Design the piece that holds one motor in the arm of a small quadcopter. There are four a craft, so 20,000 a year.

The motor is a plain steel can, 8.5 mm across and 20 mm long, shaft up. Two 0.8 mm leads leave sideways at its foot, on the side toward the craft's centre, and must come up past the arm unpinched, even with the motor turned a few degrees. The arm is a 1 mm plate with its underside 4.3 mm above the ground. Its hole is 11 mm across, with a slot 4.8 mm wide that runs to 6.2 mm from the axis toward the craft's centre. The can's top must be at least 20.5 mm above the ground.

The motor lifts 0.32 N and twists with up to 4.4 mN m. Pilots press propellers on from above and replace motors at home, without special tools. Without its cell, the craft stands on these four pieces. Expect crashes and some oil from the bearings.

A rubber cup can grip the can, snap into the arm and serve as a foot, with no fastener. NBR stands the oil. It is compression moulded, with a split plate in the mould for the groove.

The bore is 8.1 mm, 0.4 under the can. The peak twist is 4.4 / 4.25 = 1.0 N at the can's surface, which the squeeze must hold by friction; that is to be tested. A 1 mm floor takes the push of a propeller and puts the can's top at 21 mm. A 4 mm hole in it lets a rod push the motor out.

The 1 mm groove lies between a 14 mm dome and a 13.2 mm skirt, so the dome overlaps the plate by 1.5 mm and the skirt by 1.1.

The leads rise in a channel 2.8 mm wide that reaches 5.25 mm from the axis. In the round groove that would leave at most 0.25 mm of rubber; the key makes it 0.95. The key runs on down as a rib, because the skirt tapers to 8.2 mm at the foot and the channel would break through it.

The model, in CadQuery:

```python
"""Motor holder. A domed rubber cup: its groove snaps into the arm, its bore grips the can, its skirt is the foot."""

import cadquery as cq

PLATE_T = 1
PLATE_Z = 4.3
DECK_Z = PLATE_Z + PLATE_T
RING_HOLE = 11
KEY_W, KEY_R = 4.8, 6.2  # clocks each holder and backs its lead channel
HOLDER_H, HOLDER_BORE, HOLDER_LEAD_IN = 8, 8.1, 0.4
DOME_D, DOME_TOP_D, DOME_R = 14, 9.8, 3.6
SKIRT_D, SKIRT_R, FOOT_D, LIP_H = 13.2, 6, 8.2, 0.6
FLOOR_T, PUSH_HOLE = 1, 4  # the motor stops on the floor and is pushed out through the hole
CHANNEL_W, CHANNEL_R, CHANNEL_CORNER = 2.8, 5.25, 0.4  # the leads stay free with the motor turned 7 degrees either way


def motor_pocket():
    """The bore with its lead-in, and the channel in which the leads come up beside the can."""
    bore = HOLDER_BORE / 2
    channel = (
        cq.Workplane("XY", origin=(-CHANNEL_R, 0, FLOOR_T))
        .box(CHANNEL_R, CHANNEL_W, HOLDER_H - FLOOR_T, centered=(False, True, False))
        .edges("|Z")
        .fillet(CHANNEL_CORNER)
    )
    return (
        cq.Workplane("XZ")
        .polyline([
            (0, FLOOR_T),
            (bore, FLOOR_T),
            (bore, HOLDER_H - HOLDER_LEAD_IN),
            (bore + HOLDER_LEAD_IN, HOLDER_H),
            (0, HOLDER_H),
        ])
        .close()
        .revolve(360, (0, 0), (0, 1))
        .union(channel)
    )


holder = (
    cq.Workplane("XZ")
    .moveTo(FOOT_D / 2, 0)
    .lineTo(PUSH_HOLE / 2, 0)
    .lineTo(PUSH_HOLE / 2, HOLDER_H)
    .lineTo(DOME_TOP_D / 2, HOLDER_H)
    .radiusArc((DOME_D / 2, DECK_Z), DOME_R)
    .lineTo(RING_HOLE / 2, DECK_Z)
    .lineTo(RING_HOLE / 2, PLATE_Z)
    .lineTo(SKIRT_D / 2, PLATE_Z)
    .lineTo(SKIRT_D / 2, PLATE_Z - LIP_H)
    .radiusArc((FOOT_D / 2, 0), SKIRT_R)
    .close()
    .revolve(360, (0, 0), (0, 1))
)

# The key runs down to the foot as a rib over the leads
rib = (
    cq.Workplane("XY", origin=(-KEY_R, 0, 0))
    .box(KEY_R - FOOT_D / 2 + 0.6, KEY_W, DECK_Z, centered=(False, True, False))
    .edges("|Z and <X")
    .fillet(0.8)
)
rib_chamfer = (
    cq.Workplane("XZ")
    .polyline([(-KEY_R, 0), (1.2 * FLOOR_T - KEY_R, 0), (-KEY_R, 1.2 * FLOOR_T)])
    .close()
    .extrude(KEY_W, both=True)
)

result = holder.union(rib.cut(rib_chamfer)).cut(motor_pocket())
```
